- Job: holds 400 to 520 ml of buffer and centres an exchangeable electrode core. The gels must be visible from outside.
- Datum: centre of the inner floor, x lengthwise, z up.
- Core foot: 117 × 48 mm, to be centred within 1 mm. Whichever core is in, it has side faces to bear on at |x| = 48 to 54 and end faces at |y| = 7 to 10. Higher up the core grows to y = ±29.2 at z = 59 and x = ±61.5 at z = 76 to 87.
- Core's +x end: open slot 14 mm wide and 9 mm deep from the end face. Its other end is shut. Put in reversed, the core's shut end must stop at least 50 mm up.
- Lid rests on the rim at z = 97. Its hollow there reaches x = ±66.7, y = −43.7 at two front lobes, −35.2 between them (|x| < 38), and +43.7 at the back corners, bowed to +49.7.
- Tris-glycine buffer, 20% methanol, 4 to 60 °C.
- 5,000 a year.

The tank must be clear, watertight and shaped to key both lid and core. I mould it in clear polycarbonate with 3 mm walls, which forms the ribs in the same shot.

The body widens from about 127 × 66 mm at the foot to 131 × 91 mm at the rim. That saves buffer low down, makes room for the wider top of the core and gives the mould its draft. The front is set back between two lobes and the back is bowed, following the lid's hollow with about 1 mm of play.

Eight ribs, 2.2 mm thick, centre the core with 0.63 mm of play a side at its foot, down to 0.35 mm where its long sides lean out towards the ribs. Their tops slope back at 25° to lead it in.

One more rib on the +x wall is 2.4 mm thick at its root and rises 57 mm above the floor. It reaches 6 mm into the core's open slot. The shut end of a reversed core lands on top of it, above the 50 mm asked.

CAD program (CadQuery, mm):

```python
"""Tank. z = 0 is its underside, 3 mm below the brief's datum on the inner floor."""

import math
import cadquery as cq

WALL, DRAFT, FINE_DRAFT = 3, 1, 0.5
TANK_FOOT = (63.5, 34.5, 32.5, 31, 1, 40.5)
TANK_RIM = (65.5, 42.5, 34.5, 42.5, 6, 40.5)
STEP_RUN, CORNER_R, STEP_R = 3, 5, 1.5
TANK_H = 100
RIB_T, RIB_H, PLAY, RAMP_Z, RAMP_ANGLE = 2.2, 28, 0.7, 7, 25  # ribs whose ramps centre the cores
POLE_X, POLE_H = 52.5, 58  # a rib that enters only the core's slotted end; a reversed core's shut end stops on it, 57 above the inner floor
FOOT_Y = 24
CORE_X = 58.5
FACE_Y = 11
SEAT_X = 51


def plan(half, lobe, front, back, bow, step, inset=0):
    """Two lobes at the front, the middle set back, a bowed back: the lid fits one way only."""
    outline = (
        cq.Workplane("XY")
        .moveTo(-half, back)
        .lineTo(-half, -lobe)
        .lineTo(-step - STEP_RUN, -lobe)
        .lineTo(-step, -front)
        .lineTo(step, -front)
        .lineTo(step + STEP_RUN, -lobe)
        .lineTo(half, -lobe)
        .lineTo(half, back)
        .threePointArc((0, back + bow), (-half, back))
        .wire()
        .val()
    )
    face = cq.Face.makeFromWires(outline)
    face = face.fillet2D(CORNER_R, [v for v in face.Vertices() if abs(v.X) > step + 1])
    face = face.fillet2D(STEP_R, [v for v in face.Vertices() if math.isclose(abs(v.X), step)])
    wire = face.outerWire()
    if inset:
        wire = wire.offset2D(-inset)[0]
    return wire


def tank_body(inset=0):
    foot = plan(*TANK_FOOT, inset)
    rim = plan(*TANK_RIM, inset).moved(cq.Location((0, 0, TANK_H)))
    return cq.Workplane(obj=cq.Solid.makeLoft([foot, rim], True))


room = (
    tank_body(WALL)
    .cut(cq.Workplane("XY").box(200, 200, 2 * WALL))
    .faces("<Z")
    .edges()
    .fillet(1)
)
tank = tank_body().faces("<Z").edges().fillet(2).cut(room)

# Centring ribs and polarity rib
ribs = (
    cq.Workplane("XY", origin=(0, 0, WALL - 1))
    .rarray(2 * SEAT_X, 2 * (FOOT_Y + 10), 2, 2)
    .rect(RIB_T, 20)
    .rarray(2 * (CORE_X + 5), 2 * (FACE_Y - 2), 2, 2)
    .rect(10, RIB_T)
    .extrude(RIB_H, taper=DRAFT)
)
ramp = (
    cq.Workplane("XY", origin=(0, 0, RAMP_Z))
    .rect(2 * (CORE_X + PLAY), 2 * (FOOT_Y + PLAY))
    .extrude(RIB_H, taper=-RAMP_ANGLE)
)
seat = (
    cq.Workplane(cq.Plane((0, 0, RAMP_Z), (1, 0, 0), (0, 0, -1)))
    .rect(2 * (CORE_X + PLAY), 2 * (FOOT_Y + PLAY))
    .extrude(RAMP_Z, taper=DRAFT)
)
pole = (
    cq.Workplane("XY", origin=(0, 0, WALL - 1))
    .center(POLE_X + 10, 0)
    .rect(20, RIB_T + 0.2)
    .extrude(POLE_H, taper=FINE_DRAFT)
)
ribs = ribs.cut(ramp).cut(seat).union(pole).intersect(tank_body(WALL / 2))

result = tank.union(ribs)
```
